Each brush of a washing robot hangs on two arms that swing up over obstacles. This part is the journal on which one arm turns.

- Datum: the outer face of a fixed side plate, which has an M8 thread on the pivot's axis.
- The arm carries two plastic bushes of 16 mm bore. Over their 24 mm flanges the stack is 26 mm wide.
- The stack needs 1 to 2 mm of end play on each side, for scatter in the frame's width.
- An M8 countersunk screw, head 17.9 mm, holds the part to the plate. It must not pinch the arm or stand proud.
- Swing: about 27 degrees, now and then.
- Load: about 190 N across the axis.
- Constant spray; no greasing.
- 800 a year.

The arm must stay free while the screw is fully tight, so the sleeve takes the clamp and the arm turns on it. Its shank is 29 mm long: the 26 mm stack plus 1.5 mm of play each way.

The shank is 15.95 mm in diameter, 0.05 under the bushes' bore. A head of 24 mm, the same as the bush flanges, keeps the arm on. The pressure on the bushes is low, and the ungreased plastic lasts best on a smooth, rust-free journal. That asks for stainless, and 303 is the grade that turns easily.

The head is only 3 mm thick, and the screw's countersink is 4.9 mm deep. It runs on into the shank and leaves a wall of 2 mm there. The screw then sits flush. A 0.4 mm chamfer at the plain end leads the sleeve into the bushes.

The part in build123d (millimetres):

```python
"""Pivot sleeve."""

from build123d import *

SUNK_HEAD = {3: 6.72, 5: 11.2, 8: 17.92}  # ISO 10642
BUSH = (16, 18, 12, 24)  # bore, outside, length, flange
SLEEVE_L = 29
SLEEVE_HEAD = 3
SLEEVE_HEAD_D = BUSH[3]
SLEEVE_FIT = BUSH[0] - 0.05
PIVOT_HOLE = 8.2


def outline(points, radius=0):
    with BuildSketch() as shape:
        Polygon(*points, align=None)
        if radius:
            fillet(shape.vertices(), radius)
    return shape.sketch


def turned(profile):
    """A solid of revolution about z from its half section (radius, z)."""
    with BuildPart() as part:
        revolve(Plane.XZ * outline(profile), Axis.Z)
    return part.part


r, bore, top = SLEEVE_FIT / 2, PIVOT_HOLE / 2, SLEEVE_L + SLEEVE_HEAD
sink = SUNK_HEAD[8] / 2

result = turned([(bore, 0), (r - 0.4, 0), (r, 0.4), (r, SLEEVE_L), (SLEEVE_HEAD_D / 2, SLEEVE_L), (SLEEVE_HEAD_D / 2, top - 0.5),
               (SLEEVE_HEAD_D / 2 - 0.5, top), (sink, top), (bore, top - sink + bore)])
```
